- Servo motor shaft: 35 N m peak, 4,000 rpm. Datum: the mounting face, positive into the motor.
- Customer's end: plain 24 k6 from -50 to 0, with an M8 centre thread to DIN 332. Loads: 700 N across at -25, 200 N inward.
- A shrunk stop ring sits from 0 to 4, bore 24.96.
- Front bearing: bore 25, from 4 to 19, inner ring 33.6 outside; located endwise. Rear bearing: bore 17, from 109 to 121, pressed on from behind.
- Rotor core: bore 28.12, from 33.5 to 99.5, bonded, with a tab 3.9 wide reaching in to radius 12.74. It slides on from behind.
- Aluminium balancing plates, bore 28, 4 thick, at both ends of the core; tight up to 120 °C.
- Encoder: male taper 1:10, 10 long, 9.25 across at the shaft's end at 124; M4 screw reaching 21 deep. It must run true.
- 12,000 a year.

The standard shaft end sets the size. At the front bearing 700 N x 36.5 mm gives about 17 MPa of bending, and 35 N m twists the neck behind the customer's end at 14 MPa. C45 is enough, turned from bar and ground on its seats.

A 31 mm collar from 19 to 29.5 stops the front bearing on one side and the first balancing plate on the other. Behind it the diameters only step down, 28.07, 22 and 17.01, so everything slides on from the rear. At 28.07 the plates are 0.07 tight; at 120 °C aluminium gives back about 0.03. The core has 0.05 of room for its bond.

The keyway is 4 wide and 1.5 deep, and runs out at the rear for the tabs. Undercuts 0.2 deep free the grinding wheel at the shoulders.

The encoder's taper is ground from the finished journals. An 8.2 mm relief lies behind it, and an 11 mm, 60 degree centre guards its mouth.

The model, in CadQuery:

```python
"""Shaft."""

import math
import cadquery as cq

LEAD_IN = 0.5
TAP_DRILL = {2.5: 2.05, 3: 2.5, 4: 3.3, 8: 6.8}
DRILL_POINT = 140
FRONT_BEARING, REAR_BEARING = (25, 52, 15, 33.6), (17, 40, 12, 24.4)
FRONT_BEARING_Z, REAR_BEARING_Z = 4, 109
JOURNAL_FIT = 0.01
CORE_Z = 33.5
CORE_L = 66
KEY_W = 4
KEY_DEPTH = 1.5
PLATE_T = 4
SHAFT_END_D = 24
SHAFT_END_L = 50
COLLAR_D, SEAT_D, REAR_COLLAR_D, SHAFT_REAR = 31, 28.07, 22, 124  # the aluminium plates stay tight on their seat at 120 C
UNDERCUT_W, UNDERCUT_DEPTH = 2, 0.2
CENTRE_TAP, CENTRE_DRILL, CENTRE_SINK = 19, 25, 12  # DIN 332 M8
TAPER_D = 9.25
TAPER = 0.1
TAPER_SINK = 11
TAPER_RELIEF_D, TAPER_RELIEF_L, TAPER_TAP, TAPER_DRILL = 8.2, 13, 23, 26
FRONT_SHOULDER_Z = FRONT_BEARING_Z + FRONT_BEARING[2]
TAPER_L = (TAPER_D - TAPER_RELIEF_D) / TAPER
CORE_END = CORE_Z + CORE_L


def tan(degrees):
    return math.tan(math.radians(degrees))


def turned(points):
    """A solid of revolution about z through (radius, z)."""
    return cq.Workplane("XZ").polyline(points).close().revolve(360, (0, 0, 0), (0, 1, 0))


def tapped(d, thread, depth):
    """The room of a blind tapped hole that goes down from z = 0."""
    core = TAP_DRILL[d] / 2
    return turned([(0, 0), (d / 2, 0), (d / 2, -thread), (core, -thread), (core, -depth), (0, -depth - core / tan(DRILL_POINT / 2))])


def sink(d):
    """The room of a 60 degree centre that goes down from z = 0."""
    return turned([(0, 0), (d / 2, 0), (0, -d / 2 / tan(30))])


def shaft_steps():
    """The shaft's diameters from the drive end: (diameter, from, to)."""
    shoulder, core = FRONT_SHOULDER_Z, CORE_Z - PLATE_T
    return [(SHAFT_END_D + JOURNAL_FIT, -SHAFT_END_L, 0), (FRONT_BEARING[0] + JOURNAL_FIT, 0, shoulder), (COLLAR_D, shoulder, core),
            (SEAT_D, core, CORE_END + PLATE_T + 1), (REAR_COLLAR_D, CORE_END + PLATE_T + 1, REAR_BEARING_Z), (REAR_BEARING[0] + JOURNAL_FIT, REAR_BEARING_Z, SHAFT_REAR)]


def shaft_grooves():
    """The grinding undercuts: (diameter, from, to)."""
    end, front, _, seat, _, rear = shaft_steps()
    return [(d - 2 * UNDERCUT_DEPTH, z, z + UNDERCUT_W) for d, z in ((end[0], end[2] - UNDERCUT_W), (front[0], front[2] - UNDERCUT_W), (seat[0], seat[1]), (rear[0], rear[1]))]


end, front, collar, seat, step, rear = shaft_steps()
outline = [(0, end[1])]
for d, a, b in (end, front):
    outline += [(d / 2 - (1 if a < 0 else 0.3), a), (d / 2, a + (1 if a < 0 else 0.3)), (d / 2, b)]
outline += [(collar[0] / 2, collar[1]), (collar[0] / 2, collar[2])]
for d, a, b in (seat, step, rear):
    outline += [(d / 2, a), (d / 2, b - LEAD_IN), (d / 2 - LEAD_IN, b)]

part = turned([*outline, (0, SHAFT_REAR)])
for d, a, b in shaft_grooves():
    part = part.cut(turned([(d / 2, a), (COLLAR_D, a), (COLLAR_D, b), (d / 2, b)]))
for room in (tapped(8, CENTRE_TAP, CENTRE_DRILL), sink(CENTRE_SINK)):
    part = part.cut(room.rotate((0, 0, 0), (1, 0, 0), 180).translate((0, 0, -SHAFT_END_L)))

# the encoder's seat: M4, a relief for the grinding wheel, the taper 1:10 and the centre
relief = cq.Workplane("XY").circle(TAPER_RELIEF_D / 2).extrude(-TAPER_RELIEF_L)
taper = turned([(0, 0), (TAPER_D / 2, 0), (TAPER_RELIEF_D / 2, -TAPER_L), (0, -TAPER_L)])
for room in (tapped(4, TAPER_TAP, TAPER_DRILL), relief, taper, sink(TAPER_SINK)):
    part = part.cut(room.translate((0, 0, SHAFT_REAR)))

# keyway for the laminations' tabs, open toward the rear
keyway = (
    cq.Workplane("YZ")
    .workplane(offset=SEAT_D / 2 - KEY_DEPTH)
    .center(0, (CORE_Z + REAR_BEARING_Z) / 2)
    .slot2D(REAR_BEARING_Z - CORE_Z + KEY_W, KEY_W, 90)
    .extrude(2 * KEY_DEPTH)
)

result = part.cut(keyway)
```
